- Holds a stack of two ball bearings that run on the back of a toothed belt and keep it tight, inside a robot's upper link.
- Datum: z 0 on the pad under the stack; mm.
- A spacer lies at z 0 to 1.5, with an 8.05 bore.
- Bearings: 8 bore, 24 outside, 8 wide each, at z 1.5 to 17.5. The inner rings are about 13 across and must be clamped; the outer rings turn.
- An M4 screw comes up from below, on the post's axis, to z 11.5.
- The link's lid is at z 25.
- Belt pull 516 N when the hand is caught at full reach, bent through 34 degrees: 2 × 516 × sin 17° = 302 N sideways at mid-stack.
- 400 a year.

A long screw through the bearings would need a nut or head reached from above, under a closed lid. Here the thread is in the post, so the idler is clamped from below.

The post is turned from 303. Its 7.98 mm shank fills the bearings' bores. The head, 11 mm across and 2 mm high, presses on the inner ring and stays clear of the outer one. It ends at z 19.5, 5.5 mm under the lid.

The shank stops at z 0.5, short of the pad. If it touched, the screw would pull the post against the pad and leave the bearings loose.

The M4 thread is 13 mm deep, so the screw holds over 11 mm and can't bottom. Around it 2 mm of wall remains. The clamped stack resists the 302 N as one column.

The model, in CadQuery:

```python
"""Idler post."""

import cadquery as cq

UPPER_STACK = 2
IDLER_BASE = 1.5
IDLER_HEAD = (11, 2)
IDLER_THREAD = 13
THREAD = {2.5: 0.45, 3: 0.5, 4: 0.7, 5: 0.8, 6: 1, 8: 1.25}
BEARING = {"628": (8, 24, 8), "6000": (10, 26, 8), "7001": (12, 28, 8), "6803": (17, 26, 5), "71802": (15, 24, 5)}
IDLER = "628"
LEAD_IN = 0.4


def tapped(body, z, m, depth):
    """A blind thread, drilled three pitches deeper."""
    bottom = cq.Workplane("XY", origin=(0, 0, z))
    thread = bottom.circle(m / 2).extrude(depth)
    drill = bottom.circle((m - THREAD[m]) / 2).extrude(depth + 3 * THREAD[m])
    return body.cut(thread).cut(drill)


def idler_post(stack):
    bore, _, width = BEARING[IDLER]
    shank_d = bore - 0.02
    head_d, head_h = IDLER_HEAD
    top = IDLER_BASE + stack * width + head_h

    shank = (
        cq.Workplane("XY", origin=(0, 0, 0.5))
        .circle(shank_d / 2)
        .extrude(top - head_h - 0.5)
        .faces("<Z").edges().chamfer(LEAD_IN)
    )
    # Outer corners get a lead-in where there is room.
    head = (
        cq.Workplane("XY", origin=(0, 0, top - head_h))
        .circle(head_d / 2)
        .extrude(head_h)
        .faces(">Z").edges().chamfer(min(LEAD_IN, 0.2 * head_h))
        .faces("<Z").edges().chamfer(min(LEAD_IN, 0.2 * (head_d - shank_d) / 2))
    )
    return tapped(shank.union(head), 0.5, 4, IDLER_THREAD)


result = idler_post(UPPER_STACK)
```
